The manifold links a reversible pump, its valves and a cylinder. Datum: on the underside, below the pump's centre, 63.5 mm from the -x end and from both sides; z up.

- Cylinder cap, on the face x = 75.5: lines A and B at y = 22.5 and -22.5, z = 21; reservoir line at y = 0, z = 28; two M8 bolts at y = ±47, z = 18.5; 6 mm dowels at y = ±36, z = 38.
- Pump, on top: ports A and B at y = -18.5 and 18.5; M6 screws at (±17, ±21); 4 mm dowels at (26, 14) and (-26, -14).
- Reservoir shell, round the pump: 108 mm bore, M6 screws at (±54, ±54).
- Sensor holder: 4 mm dowel at (70, 0).
- Cartridges, size 08: in each line a lock valve between pump (at its side port) and cylinder (at its nose), and a relief valve on the cylinder's side of it. Relief A opens into line B on the pump's side, relief B into the reservoir. Also one shuttle with 3/4-16 thread, 16 and 14 mm lands and 75.5 mm reach. Line B enters the shuttle's side 45 mm below its head, line A its nose; it drains 64 mm below the head.
- 138 bar, 5.2 l/min from the pump; line A returns 6.9 l/min from the cylinder as the rod goes in. Keep it light.
- 400 a year.

The shuttle sets the layout. It lies across the block at z = 62, directly under the pump. Both pump drillings drop straight into its cavity, B at its side port and A just beyond its nose.

Between pump and lock valves, line A runs at z = 39.5 and line B at z = 62. One level each lets the cross holes pass without meeting. The lock valves enter from +y and the reliefs from -x, so all can be changed from outside.

The block is 139 x 127 x 94 mm, milled from 6061-T6 plate on six sides; steel would weigh nearly three times as much. Every gallery is a straight drilling, closed by a standard O-ring plug where it would open to the outside. The vertical drops from the lock valves are 8.5 mm, where 5.2 l/min flows at about 1.5 m/s, and line A's return of 6.9 l/min at about 2 m/s.

A 3 mm spigot on top centres the reservoir shell, with an O-ring groove round it. A shallow slot across the spigot vents the pump's shaft ends. The long M8 bolts sit in deep counterbores and grip 74 mm.

Apart from its two plugged ports, the side y = -63.5 is left solid. A 31.75 mm socket there, 22 mm deep, would save 47 g, but it would hold no part and leave only 0.9 mm of metal above a bolt hole.

The model, in CadQuery:

```python
"""Manifold."""

import math
import cadquery as cq


class Cut:
    def __init__(self, kind, d, depth, size=0):  # size: a tap's pitch, a chamfer's width, a sealing cone's port
        self.kind, self.d, self.depth, self.size = kind, d, depth, size


class Holes:
    def __init__(self, name, side, at, cuts):
        self.name, self.side, self.at, self.cuts = name, side, at, cuts


class Port:
    def __init__(self, thread, pitch, core, head, spot, reach, key, full, seal, seal_depth, angle):
        self.thread, self.pitch, self.core, self.head = thread, pitch, core, head
        self.spot, self.reach, self.key, self.full = spot, reach, key, full
        self.seal, self.seal_depth, self.angle = seal, seal_depth, angle


SIDES = {"+X": (1, 0, 0), "-X": (-1, 0, 0), "+Y": (0, 1, 0), "-Y": (0, -1, 0), "+Z": (0, 0, 1), "-Z": (0, 0, -1)}
INCH = 25.4
POINT = math.tan(math.radians(20)) / 2  # length of a 140 degree drill point, in diameters
PITCH = {3: 0.5, 4: 0.7, 5: 0.8, 6: 1, 8: 1.25}
SAE2 = Port(7.94, INCH / 24, 6.9, 11.1, 17, 7.5, 3.2, 10, 9.1, 1.9, 12)  # SAE J1926-1 ports: 5/16-24
SAE3 = Port(9.53, INCH / 24, 8.5, 12.7, 19, 7.5, 4, 10, 10.7, 1.9, 12)  # 3/8-24
SAE4 = Port(11.11, INCH / 20, 9.9, 14.3, 21, 9, 4.8, 11.5, 12.4, 2.4, 12)  # 7/16-20
SAE8 = Port(19.05, INCH / 16, 17.5, 22.2, 30, 11, 7.9, 14.3, 20.6, 2.5, 15)  # 3/4-16
SPOT_DEPTH = 1


def tapped(d, depth):
    return [Cut("drill", round(d - PITCH[d] + 0.01, 1), depth + 2 * PITCH[d]), Cut("tap", d, depth, PITCH[d])]


def reamed(d, depth):
    return [Cut("drill", round(d - 0.2, 1), depth + 1), Cut("ream", d, depth), Cut("sink", d, 0, 0.3)]


def port_mouth(size, spot, spot_d):
    """Spot face, sealing cone and thread of an SAE port. A milled face needs no spot face."""
    return [Cut("flat", spot_d, spot)] * bool(spot) + [Cut("cone", size.seal, spot, size), Cut("tap", size.thread, spot + size.full, size.pitch)]


def port_cone(size):
    """Radius and depth of the corners of a port's sealing cone and its 45 degree seat."""
    waist = size.seal / 2 - size.seal_depth * math.tan(math.radians(size.angle))
    return [(size.seal / 2, 0), (waist, size.seal_depth), (size.core / 2, size.seal_depth + waist - size.core / 2)]


def port(size, d, depth, spot=SPOT_DEPTH):
    """An SAE port and the gallery behind it."""
    core = depth if d == size.core else round(spot + size.full + 2 * size.pitch, 1)
    return [Cut("drill", size.core, core), *[Cut("drill", d, depth)] * (d < size.core), *port_mouth(size, spot, size.spot)]


def cavity(spot, d, depth):
    """A size 08 two-way cartridge cavity, and the gallery from its nose."""
    return [Cut("drill", SAE8.core, spot + 19.5), Cut("drill", 12.5, spot + 32), Cut("drill", d, depth), Cut("ream", 12.7, spot + 31),
            Cut("sink", 12.7, spot + 19.7, 1.4), *port_mouth(SAE8, spot, 26)]


def corners(x, y, z):
    return [(sx * x, sy * y, z) for sx, sy in ((1, 1), (-1, 1), (-1, -1), (1, -1))]


SQUARE, EDGE_R = 127, 4
HALF = SQUARE / 2
MANIFOLD_H = 94
PUMP_X, JOINT_X = -170.5, -95  # x from the cylinder's axis, as is HOLDER_PIN_X: the pump's centre; the face between manifold and cap
SHELL_SCREW = 54
SHELL_BORE = 108
SPIGOT_D, SPIGOT_H, SPIGOT_LEAD = SHELL_BORE - 0.08, 3, 0.5
FACE_RING, FACE_GROOVE_W, FACE_GROOVE_DEPTH = (112, 2.5), 3.5, 1.9
PORT_SEAT = Cut("flat", 17, 1.55)
LINE_Y, LINE_Z, TANK_Z = 22.5, 21, 28  # line A at +y, line B at -y, the reservoir line between them
HOLDER_PIN_X = -100.5
PORT_Y, PORT_D = 18.5, 9
PUMP_SCREWS, PUMP_PINS = (17, 21), [(26, 14), (-26, -14)]
REAR = JOINT_X - PUMP_X
CROSS_Z, SHUTTLE_Z, DRAIN_Z, GAUGE_Y = 39.5, 62, 76, 45
BOLT_Y, BOLT_Z, BOLT_GRIP = 47, 18.5, 74
RELIEF_X, RETURN_X, TANK_X, INLET_X, VENT_W, VENT_DEPTH = 16.5 - HALF, 53, 38, -42, 7, 2
LOCKS = {"lock A": (21, CROSS_Z), "lock B": (RETURN_X, SHUTTLE_Z)}
LOCK_A_X = LOCKS["lock A"][0]
LOCK_SPOT = 2
SEAT_Y = 12
SHUTTLE_LANDS = (14, 16)
SHUTTLE_CAVITY = [Cut("drill", SAE8.core, 50), Cut("sink", SHUTTLE_LANDS[1], 50.05, 0.6), Cut("drill", 15.5, HALF - 1), Cut("ream", SHUTTLE_LANDS[1], HALF - 2),
                  Cut("ball", 0.625 * INCH, HALF), Cut("drill", 13.5, HALF + 20), Cut("ream", SHUTTLE_LANDS[0], HALF + SEAT_Y + 1), *port_mouth(SAE8, 0, SAE8.spot)]
JOINT_PINS = [(36, 38), (-36, 38)]
DECK = MANIFOLD_H + SPIGOT_H
MANIFOLD_HOLES = [
    Holes("relief cavities", "-X", [(-HALF, y, LINE_Z) for y in (LINE_Y, -LINE_Y)], cavity(SPOT_DEPTH, 9.5, 70)),
    Holes("relief A outlet gallery", "-X", [(-HALF, PORT_Y, SHUTTLE_Z)], port(SAE4, 9.5, 72)),
    Holes("relief B outlet gallery", "-X", [(-HALF, -PORT_Y, SHUTTLE_Z)], port(SAE4, 9.5, HALF + INLET_X + 2.5)),
    Holes("gauge gallery and feed to lock A", "-X", [(-HALF, GAUGE_Y, CROSS_Z)], port(SAE4, SAE4.core, HALF + LOCK_A_X - 7.15)),
    Holes("reservoir gallery", "-X", [(-HALF, 0, DRAIN_Z)], port(SAE3, SAE3.core, HALF + 2.8)),
    Holes("bolt counterbores", "-X", [(-HALF, y, BOLT_Z) for y in (BOLT_Y, -BOLT_Y)], [Cut("flat", 14.5, HALF + REAR - BOLT_GRIP)]),
    Holes("bolt holes", "+X", [(REAR, y, BOLT_Z) for y in (BOLT_Y, -BOLT_Y)], [Cut("drill", 9.5, BOLT_GRIP + 0.2)]),
    Holes("lines A and B", "+X", [(REAR, y, LINE_Z) for y in (LINE_Y, -LINE_Y)], [Cut("drill", 9.5, 72)]),
    Holes("reservoir line", "+X", [(REAR, 0, TANK_Z)], [Cut("drill", 9.5, REAR - TANK_X + 5)]),
    Holes("feed to lock B", "+X", [(REAR, GAUGE_Y + 1, SHUTTLE_Z)], port(SAE4, 9, 70, 0)),
    Holes("cap dowel holes", "+X", [(REAR, y, z) for y, z in JOINT_PINS], reamed(6.03, 9)),
    Holes("shuttle access", "-Y", [(0, -HALF, SHUTTLE_Z)], port(SAE4, SAE4.core, HALF - PORT_Y)),
    Holes("line A across", "-Y", [(0, -HALF, CROSS_Z)], port(SAE4, SAE4.core, HALF + 0.5)),
    Holes("shuttle cavity", "+Y", [(0, HALF, SHUTTLE_Z)], SHUTTLE_CAVITY),
    Holes("line A across", "+Y", [(0, HALF, CROSS_Z)], port(SAE4, SAE4.core, HALF + 0.5, 0)),
    Holes("lock A cavity", "+Y", [(LOCK_A_X, HALF, CROSS_Z)], cavity(LOCK_SPOT, SAE4.core, HALF - LINE_Y + 5)),
    Holes("lock B cavity", "+Y", [(RETURN_X, HALF, SHUTTLE_Z)], cavity(LOCK_SPOT, 12, HALF + LINE_Y + 5)),
    Holes("line A drop", "-Z", [(LOCK_A_X, LINE_Y, 0)], port(SAE3, SAE3.core, CROSS_Z)),
    Holes("line B drop", "-Z", [(RETURN_X, -LINE_Y, 0)], port(SAE3, SAE3.core, SHUTTLE_Z)),
    Holes("relief outlets", "-Z", [(RELIEF_X, y, 0) for y in (PORT_Y, -PORT_Y)], port(SAE2, SAE2.core, SHUTTLE_Z - 2)),
    Holes("pump port A", "+Z", [(0, -PORT_Y, DECK)], [PORT_SEAT, Cut("drill", PORT_D, DECK - CROSS_Z)]),
    Holes("pump port B", "+Z", [(0, PORT_Y, DECK)], [PORT_SEAT, Cut("drill", PORT_D, DECK - SHUTTLE_Z - 0.5)]),
    Holes("shuttle drain", "+Z", [(0, 0, DECK)], [Cut("drill", 5, DECK - SHUTTLE_Z)]),
    Holes("reservoir inlet", "+Z", [(INLET_X, 0, DECK)], [Cut("drill", 8, DECK - DRAIN_Z)]),
    Holes("relief B return", "+Z", [(INLET_X, -PORT_Y, DECK)], [Cut("drill", 8, DECK - SHUTTLE_Z)]),
    Holes("compensator drop", "+Z", [(TANK_X, 0, DECK)], [Cut("drill", PORT_D, DECK - TANK_Z)]),
    Holes("pump threads", "+Z", corners(*PUMP_SCREWS, DECK), tapped(6, 14)),
    Holes("pump dowel holes", "+Z", [(x, y, DECK) for x, y in PUMP_PINS], reamed(3.98, 8)),
    Holes("holder dowel hole", "+Z", [(HOLDER_PIN_X - PUMP_X, 0, MANIFOLD_H)], reamed(3.98, 5)),
    Holes("reservoir threads", "+Z", corners(SHELL_SCREW, SHELL_SCREW, MANIFOLD_H), tapped(6, 14)),
]


def on(side, at):
    """A place on a face, with z pointing out of the metal."""
    return cq.Location(cq.Plane(at, normal=SIDES[side]))


def hole_shape(cuts):
    """All that the tools of one hole take out, below z = 0."""
    shape = cq.Workplane("XZ").transformed(rotate=(0, 30, 0))
    for cut in cuts:
        r = cut.d / 2
        if cut.kind == "sink":
            side = [(r, -cut.depth - cut.size), (r + cut.size, -cut.depth)]
            profile = shape.polyline([(0, side[0][1]), *side, (0, -cut.depth)])
        elif cut.kind == "cone":
            side = [(radius, -cut.depth - depth) for radius, depth in port_cone(cut.size)[::-1]]
            profile = shape.polyline([(0, side[0][1]), *side, (0, -cut.depth)])
        elif cut.kind == "ball":
            mid = r * math.sqrt(0.5)
            profile = (
                shape.moveTo(0, 0)
                .lineTo(0, -cut.depth - r)
                .threePointArc((mid, -cut.depth - mid), (r, -cut.depth))
                .lineTo(r, 0)
            )
        else:
            tip = cut.d * POINT * (cut.kind == "drill")
            profile = shape.polyline([(0, -cut.depth - tip), (r, -cut.depth), (r, 0), (0, 0)])
        shape = profile.close().revolve(360, (0, 0, 0), (0, 1, 0))
    return shape.val()


def cut_holes(body, table):
    for holes in table:
        shape = hole_shape(holes.cuts)
        for at in holes.at:
            body = body.cut(cq.Workplane(obj=shape.moved(on(holes.side, at))))
    return body


def add_shell_seat(body, z, height=SPIGOT_H):
    """The spigot that centres the extrusion, and the O-ring groove under its end."""
    groove = (
        cq.Workplane("XY", origin=(0, 0, z))
        .circle((sum(FACE_RING) + FACE_GROOVE_W) / 2)
        .circle((sum(FACE_RING) - FACE_GROOVE_W) / 2)
        .extrude(-FACE_GROOVE_DEPTH)
    )
    spigot = (
        cq.Workplane("XY", origin=(0, 0, z))
        .circle(SPIGOT_D / 2)
        .extrude(height)
        .faces(">Z")
        .chamfer(SPIGOT_LEAD)
    )
    return body.cut(groove).union(spigot)


part = (
    cq.Workplane("XY")
    .center((REAR - HALF) / 2, 0)
    .rect(REAR + HALF, SQUARE)
    .extrude(MANIFOLD_H)
    .edges("|Z")
    .fillet(EDGE_R)
)
part = add_shell_seat(part, MANIFOLD_H)
# vents the ends of the gear shafts
vent = cq.Workplane("XY", origin=(0, 0, DECK)).slot2D(2 * TANK_X + VENT_W, VENT_W).extrude(-VENT_DEPTH)
part = part.cut(vent)
part = cut_holes(part, MANIFOLD_HOLES)

result = part
```
